A scrubbing roller 270 mm long must be wetted evenly from above with 23 ml/min on average, given in pulses of 100 ml/min, although the robot may lean half a degree sideways. Water arrives through the roof of a channel in the roller's hood, by a 2.5 mm hole on the channel's centreline, 112 mm from its middle. The channel is 12 mm wide, 250 mm long and 6 mm deep, with 2 mm corner radii, and is open downward, toward the roller. The roller is 50 mm in diameter; its axis lies 28.5 mm below the channel's mouth and 12 mm ahead of the channel's centreline. The part closes it and shares out the water. Rental staff must be able to pull it out by hand and wipe off scale; detergent is always present. Yearly quantity 3,000.

Simple holes would let the lower end take all the water, so each hole needs its own resistance. I press a strip in EPDM, which stands detergent, and make it 0.3 mm oversize all round so that it holds and seals by its own squeeze.

The top face has a gallery, 3 mm wide and 3.5 mm deep. From it twelve grooves, 0.6 × 0.4 mm and about 20 mm long, each lead to one 1.5 mm hole; the holes are 22 mm apart. A twelfth of 23 ml/min drops about 340 Pa in a groove. Half a degree over 242 mm is only about 20 Pa, so the lean hardly matters. Starting a drop at a 1.5 mm hole takes more, about 190 Pa; in the pulses a groove drops about 1,500 Pa, which outweighs that too.

The grooves lie open once the strip is out, so they can be wiped. A small tab below one end is there to pull. It hangs 5 mm down, behind the centreline, and clears the roller by 2.9 mm.

One fault remains: the gallery ends 105 mm from the middle and the inlet is at 112 mm, so the strip covers the inlet. The gallery must run on to 114 mm before the mould is cut.

The model, in build123d:

```python
"""Drip cover. A rubber strip that is pressed into the drip channel from below. With the roller off, it peels out by its tab and its grooves lie open to be wiped.
It is drawn where it sits in the robot, with x rearward and z up: the channel's centreline is at x = 120, its middle at y = 0, its mouth at z = 53.5 and its roof at z = 59.5."""

import math
from build123d import *

DRAFT = 1
RIB_DRAFT = 0.6
HOOD_TOP = 56
HOOD_WALL = 2.5
DRIP_X = 120
DRIP_HALF = 125
DRIP_W = 12
DRIP_Z = (HOOD_TOP - HOOD_WALL, HOOD_TOP + 3.5)
DRIP_PITCH, DRIP_COUNT, DRIP_ROW, DRIP_D, DRIP_SQUEEZE = 22, 12, 3.5, 1.5, 0.3
GALLERY, METER = (3, 3.5), (0.6, 0.4, 18)      # width and depth; a metering groove's width, depth and length


def point(axis, u, v, w):
    return Vector(*{"z": (u, v, w), "x": (w, u, v), "y": (u, w, v)}[axis])


def tan(degrees):
    return math.tan(math.radians(degrees))


def rect(u0, u1, v0, v1, r=0):
    (u0, u1), (v0, v1) = sorted((u0, u1)), sorted((v0, v1))
    return [(u0, v0, r), (u1, v0, r), (u1, v1, r), (u0, v1, r)]


def outline(corners, w=0.0, axis="z", inset=0.0):
    """A closed sketch through corners (u, v) or (u, v, radius), drawn in by inset."""
    spots = [Vector(*c[:2]) for c in corners]
    hand = math.copysign(1, sum(a.cross(b).Z for a, b in zip(spots, spots[1:] + spots[:1])))
    ends = []
    for k, spot in enumerate(spots):
        come, go = (spot - spots[k - 1]).normalized(), (spots[(k + 1) % len(spots)] - spot).normalized()
        spot += Vector(-come.Y - go.Y, come.X + go.X) * (hand * inset / (1 + come.dot(go)))
        r = corners[k][2] if len(corners[k]) > 2 else 0
        if r:
            r, half = max(r - inset * math.copysign(1, hand * come.cross(go).Z), 0.2), math.acos(come.dot(go)) / 2
            ends.append((spot - come * r * math.tan(half), spot + (go - come).normalized() * r * (1 / math.cos(half) - 1), spot + go * r * math.tan(half)))
        else:
            ends.append((spot,))
    ends, edges = [[point(axis, p.X, p.Y, w) for p in end] for end in ends], []
    for end, following in zip(ends, ends[1:] + ends[:1]):
        if len(end) == 3:
            edges.append(Edge.make_three_point_arc(*end))
        if (end[-1] - following[0]).length > 1e-6:
            edges.append(Edge.make_line(end[-1], following[0]))
    return Wire(edges)


def prism(corners, w0, w1, draft=0.0, axis="z", inset=0.0):
    """An outline extruded from w0 to w1; it narrows toward w1 by the draft."""
    if draft:
        return Solid.make_loft([outline(corners, w0, axis, inset), outline(corners, w1, axis, inset + abs(w1 - w0) * tan(draft))], ruled=True)
    return Solid.extrude(Face(outline(corners, w0, axis, inset)), point(axis, 0, 0, w1 - w0))


def block(u0, u1, v0, v1, w0, w1, r=0, draft=0.0, axis="z"):
    return prism(rect(u0, u1, v0, v1, r), w0, w1, draft, axis)


def peg(u, v, w0, w1, d, draft=0.0, axis="z"):
    """A round boss, pin or hole of diameter d at w0."""
    seat, high = Plane(point(axis, u, v, w0), z_dir=point(axis, 0, 0, w1 - w0)), abs(w1 - w0)
    return Solid.make_cone(d / 2, d / 2 - high * tan(draft), high, seat) if draft else Solid.make_cylinder(d / 2, high, seat)


def cored(spots, mouth, floor, d, axis="z"):
    """Moulded holes: a tenth over d at the mouth, and drafted."""
    return [peg(u, v, mouth, floor, d + 0.1, RIB_DRAFT, axis) for u, v in spots]


def grow(*features):
    add(list(features))


def cut(*features):
    add(list(features), mode=Mode.SUBTRACT)


DRIP_HOLES = [(DRIP_X + DRIP_ROW * (-1) ** k, (k - (DRIP_COUNT - 1) / 2) * DRIP_PITCH) for k in range(DRIP_COUNT)]


def drip_ways():
    """A gallery, and from it a metering groove to each hole. A twelfth of 23 ml/min drops 340 Pa in a groove, against 190 Pa that start a drop and 20 Pa of a cross fall of half a degree.
    The controller gives the dose in pulses of 100 ml/min, at which a groove drops 1500 Pa."""
    top, (wide, deep, long), reach = DRIP_Z[1], METER, DRIP_HOLES[-1][1] - METER[2] + 2
    ways = [block(DRIP_X - GALLERY[0] / 2, DRIP_X + GALLERY[0] / 2, -reach, reach, top, top - GALLERY[1], 1, 2)]
    for x, y in DRIP_HOLES:
        start = y - math.copysign(long, y)
        ways += [block(DRIP_X, x, start - wide / 2, start + wide / 2, top, top - deep), block(x - wide / 2, x + wide / 2, start - math.copysign(wide / 2, y), y, top, top - deep)]
    return ways


low, top = DRIP_Z
with BuildPart() as part:
    grow(prism(rect(DRIP_X - DRIP_W / 2, DRIP_X + DRIP_W / 2, -DRIP_HALF, DRIP_HALF, 2), low, top, RIB_DRAFT, inset=-DRIP_SQUEEZE))
    grow(block(DRIP_X + 3, DRIP_X + 5, DRIP_HALF - 20, DRIP_HALF - 6, low, low - 5, 0.8, DRAFT))
    cut(*drip_ways(), *cored(DRIP_HOLES, low, top, DRIP_D))

result = part.part
```
